We need 800 arms a year for a racing quadcopter, and one shape must fit all four corners, turned over where necessary.

Take the inner clamp screw as datum, x outward to the rotor axis at 81 mm. Two flat plates clamp the arm above and below as far as x = 25.5. M3 screws cross it at (0, 0), (16, 0) and (7.6, -8.7); the last also holds a post. The frame's centre is at (-28.6, 7.1), and its fore-and-aft line runs from there towards +x and -y at 45 degrees. The opposite arm lies beyond that line. Keep 10 mm outward from the centre along it free for a battery strap. M3 board screws pass at (-14.5, 7.1) and (-7.0, 7.1).

The motor has a 28 mm bell, a shaft end needing a 6 mm hole, and four M3 screws on 16 to 19 mm circles. It pulls 18 N upward. Wires run along the arm, and its end often hits the ground first.

One shape for every corner means that either face can be the top, so I chamfer both by 0.5 mm, which also spares the wires. The arm is routed from 4.5 mm phenolic laminate and turned once.

The highest stress is where the plates end: 18 x 55.5 = 1,000 N mm on a section about 9.8 mm wide gives 31 MPa, roughly a third of the laminate's strength. Further out the shank narrows to 8.5 mm. The tip bends about 2 mm at full thrust, and a hard crash will break the arm.

Four 3.2 mm slots cover every screw circle from 16 to 19 mm, round a 6.5 mm shaft hole. Two prongs reach about 7 mm past the bell, so they meet the ground before the motor does.

At the root, a lobe carries the third screw. The edge stops 0.15 mm short of the frame's centre line and 10.5 mm from its middle, and the heel is cut back to let the board screws pass.

CAD program (CadQuery, mm):

```python
"""Arm."""

from math import cos, radians, sin, tan
import cadquery as cq

ARM_T = 4.5
ROTOR_X, ROTOR_Y = 165 / 2, 145 / 2  # a diagonal of 220, for five-inch propellers of 132 mm at most
ARM_ANGLE = 45
ARM_L = 81  # inner screw to rotor axis
SCREW_PITCH = 16
INNER_SCREW = (ROTOR_X - ARM_L * cos(radians(ARM_ANGLE)), ROTOR_Y - ARM_L * sin(radians(ARM_ANGLE)))
POST_X, POST_Y = 73.5 / 2, 29 / 2
M3_HOLE = 3.2  # ISO 273, fine


def on_frame(along, across=0):
    """A place given from the inner screw along the arm, in the frame's plan."""
    c, s = cos(radians(ARM_ANGLE)), sin(radians(ARM_ANGLE))
    return INNER_SCREW[0] + along * c - across * s, INNER_SCREW[1] + along * s + across * c


def on_arm(x, y):
    """A place of the frame's plan, along and across the arm."""
    c, s = cos(radians(ARM_ANGLE)), sin(radians(ARM_ANGLE))
    x, y = x - INNER_SCREW[0], y - INNER_SCREW[1]
    return x * c + y * s, y * c - x * s


def both_sides(corners):
    """Corners (x, y, radius) of one side, and back along their mirror image."""
    return corners + [(x, -y, r) for x, y, r in reversed(corners) if y]


BAY_X = 29.6
LOBE_R = 3.3
ROOT_HALF = 5.4
LOBE_X, LOBE_Y = POST_X + LOBE_R, POST_Y - LOBE_R
LOBE_FOOT = on_frame((LOBE_X - on_frame(0, -ROOT_HALF)[0]) / cos(radians(ARM_ANGLE)), -ROOT_HALF)
BAY_EDGE = [(30.5, LOBE_Y, 5), (LOBE_X, LOBE_Y, LOBE_R), (*LOBE_FOOT, 10)]
ARM_CHAMFER = 0.5
WAIST, SHANK_R = (44, 4, 200), 100
MOTOR_PAD = [(-16, 5, 24), (-7.6, 12.5, 0.8), (0.5, 6.2, 10.5), (13.9, 16.3, 1.2), (16.7, 13.4, 1.2), (5.6, 0, 11)]  # from the rotor axis: flare, shoulder, side, prong, notch
ARM_HOLES = [(0, 0), (SCREW_PITCH, 0), on_arm(POST_X, POST_Y)]  # the post screw crosses the arm's lobe
SHAFT_HOLE = 6.5
MOTOR_PCD, MOTOR_SLOT_ANGLE = (16, 19), 45  # motor face of a 2207 outrunner, 4 x M3
MOTOR_SLOT_R, MOTOR_SLOT_L = sum(MOTOR_PCD) / 4, (MOTOR_PCD[1] - MOTOR_PCD[0]) / 2
ROOT_GAP = 0.15  # from the centre line to each root
ROOT_HOLE_AT, ROOT_HOLE = (22, 5.2), 4
ROOT_NOSE_R = 0.8
ROOT_END_X, ROOT_END_R = 10.5, 2  # leaves a way for the battery strap between the plates
HEEL_HALF = 4.8  # lets the board screws pass


def outline(corners):
    """A closed outline through corners (x, y, radius)."""
    points = [cq.Vector(x, y) for x, y, _ in corners]
    arcs = []
    for i, (*_, r) in enumerate(corners):
        corner = points[i]
        back = (points[i - 1] - corner).normalized()
        ahead = (points[(i + 1) % len(points)] - corner).normalized()
        half = back.getAngle(ahead) / 2
        reach = r / tan(half)
        middle = corner + (back + ahead).normalized() * (r / sin(half) - r)
        arcs.append([(p.x, p.y) for p in (corner + back * reach, middle, corner + ahead * reach)])

    profile = cq.Workplane("XY").moveTo(*arcs[-1][2])
    for start, middle, end in arcs:
        profile = profile.lineTo(*start).threePointArc(middle, end)
    return profile.close()


def arm_profile():
    tip = [(SCREW_PITCH, ROOT_HALF, SHANK_R)] + both_sides([WAIST] + [(ARM_L + x, y, r) for x, y, r in MOTOR_PAD])
    root = [(*on_arm(x, y), r) for x, y, r in [*reversed(BAY_EDGE), (BAY_X, ROOT_GAP, ROOT_NOSE_R), (ROOT_END_X, ROOT_GAP, ROOT_END_R)]]
    heel = (ROOT_END_X - on_frame(0, HEEL_HALF)[0]) / cos(radians(ARM_ANGLE))
    return outline(tip + root + [(heel, HEEL_HALF, ROOT_END_R)])


arm = arm_profile().extrude(ARM_T).faces("<Z or >Z").edges().chamfer(ARM_CHAMFER)

result = (
    arm.faces(">Z")
    .workplane(origin=(0, 0, ARM_T))
    .pushPoints(ARM_HOLES)
    .hole(M3_HOLE)
    .pushPoints([on_arm(*ROOT_HOLE_AT)])
    .hole(ROOT_HOLE)
    .pushPoints([(ARM_L, 0)])
    .hole(SHAFT_HOLE)
    .center(ARM_L, 0)
    .polarArray(MOTOR_SLOT_R, MOTOR_SLOT_ANGLE, 360, 4)
    .slot2D(MOTOR_SLOT_L + M3_HOLE, M3_HOLE)
    .cutThruAll()
)
```
